- The thumb slide that unlocks the left side of a telescopic ladder. It pulls a steel lock pin toward the ladder's middle and also shows whether the pin is home.
- Datum: the pin's axis, which runs along the inside of a hollow rung.
- Pin: 8 mm, with a waist 5 mm in diameter and 5.2 mm long.
- Rung's front face: 25 mm ahead of the axis measured level, leaning 15° from upright. It has a slot 14.2 mm long and 10.5 mm high, level with the pin.
- The waist stands 4 mm outward of the slot's centre when locked. The slot's inner end must stop the pull, 4.35 mm inward.
- A bracket begins 21 mm outward of the slot's centre.
- Pull: about 43 N, more when the pin is dry.
- It goes on after the pin and the rung, from the front, with no access inside.
- 10,000 a year.

With no access inside the rung, the button must fix itself. Its stem ends in two prongs that snap over the pin's waist. The mouth is 3.8 mm for a 5 mm waist, so each prong bends 0.6 mm, once. Acetal allows that, and slides well on the aluminium. Red makes the button's position easy to see.

The stem narrows from 5.45 mm at the plate to about 4.9 mm at the pin, so it nearly fills the 5.2 mm waist and pulls with little lost motion. In the 14.2 mm slot it travels about 8.4 mm before it meets the end. A window through the stem keeps its wall even.

Outside, a plate 28 × 15 mm and 2.5 mm thick covers the slot, but for its upper inner corner when locked, and lies parallel to the leaning face. When locked it ends 0.3 mm short of the bracket. A rib 2 mm high gives the thumb something to push. One slide in the mould is enough.

CAD program (CadQuery, mm):

```python
"""Left button."""

from math import cos, radians, sin
import cadquery as cq

TILT = 15  # the stiles' lean from upright; the treads are level
SIN = sin(radians(TILT))
COS = cos(radians(TILT))
DRAFT = 0.6
PLAY = 0.25
FIT = 0.05
STEP_W = 4.2
TREAD = 50
RUNG_Y = TREAD / 2 * COS  # a rung's faces from the stile's axis
PIN_Z = -13
PIN_BACK = 0.2
TRAVEL = 8
WAIST_D = 5
WAIST_L = 5.2
PIVOT_X = 21
BUTTON_L, BUTTON_H, BUTTON_T, BUTTON_X, BUTTON_Z = 28, 15, 2.5, 6, -14.5
STEM_H, JAW, PRONG_L = 10, 3.8, 11
WAIST_X = PIVOT_X + TRAVEL / 2
RESTING = PIN_BACK + STEP_W / 2  # a free pin stands this far out, against the tube that it is to lock

BUTTON_FACE = cq.Plane(origin=(0, -RUNG_Y / COS - 2 * FIT, 0), xDir=(1, 0, 0), normal=(0, -COS, SIN))


def stem_slots():
    """The fork with its hooks, and a window that keeps the stem's wall even."""
    r = WAIST_D / 2 + FIT
    half = [
        (WAIST_D + 1, r + 1),
        (r + 0.5, JAW / 2),
        (r - 0.8, JAW / 2),
        (r - 0.8, r),
        (-r, r),
        (-r, JAW / 2),
        (-PRONG_L, JAW / 2),
    ]
    fork = (
        cq.Workplane("YZ")
        .polyline(half + [(y, -z) for y, z in reversed(half)])
        .close()
        .extrude(WAIST_L, both=True)
    )
    y0, y1 = 1 - TREAD / 2, -PRONG_L - BUTTON_T
    window = cq.Workplane("YZ").moveTo((y0 + y1) / 2, 0).rect(y1 - y0, JAW).extrude(WAIST_L, both=True)
    return fork.union(window)


def make_button():
    """About the middle of the pin's waist, over which its two prongs snap."""
    outer, middle = WAIST_X - RESTING - BUTTON_X, BUTTON_Z / COS - PIN_Z

    stem = (
        cq.Workplane("ZX", origin=(0, -TREAD / 2 - BUTTON_T, 0))
        .placeSketch(cq.Sketch().rect(STEM_H, WAIST_L + PLAY).vertices().fillet(2))
        .extrude(TREAD / 2 + BUTTON_T + WAIST_D, taper=DRAFT)
    )
    beyond = cq.Workplane(BUTTON_FACE).workplane(offset=1).rect(30, 30).extrude(10)
    stem = stem.cut(beyond).cut(stem_slots())

    outline = (
        cq.Sketch()
        .rect(BUTTON_L, BUTTON_H)
        .vertices("<X")
        .fillet(BUTTON_H / 2 - 0.5)
        .reset()
        .vertices(">X")
        .fillet(1)
    )
    plate = (
        cq.Workplane(BUTTON_FACE)
        .center(outer - BUTTON_L / 2, middle)
        .placeSketch(outline)
        .extrude(BUTTON_T, taper=TILT + 2)
    )
    # thumb rib
    rib = (
        cq.Workplane(BUTTON_FACE)
        .workplane(offset=BUTTON_T)
        .center(outer - 3, middle)
        .placeSketch(cq.Sketch().rect(3.5, BUTTON_H - 3).vertices().fillet(1))
        .extrude(2, taper=TILT + 2)
    )
    return stem.union(plate).union(rib)


# Pieces are drawn for the right stile; the left ones are their mirror images.
result = make_button().mirror("YZ")
```
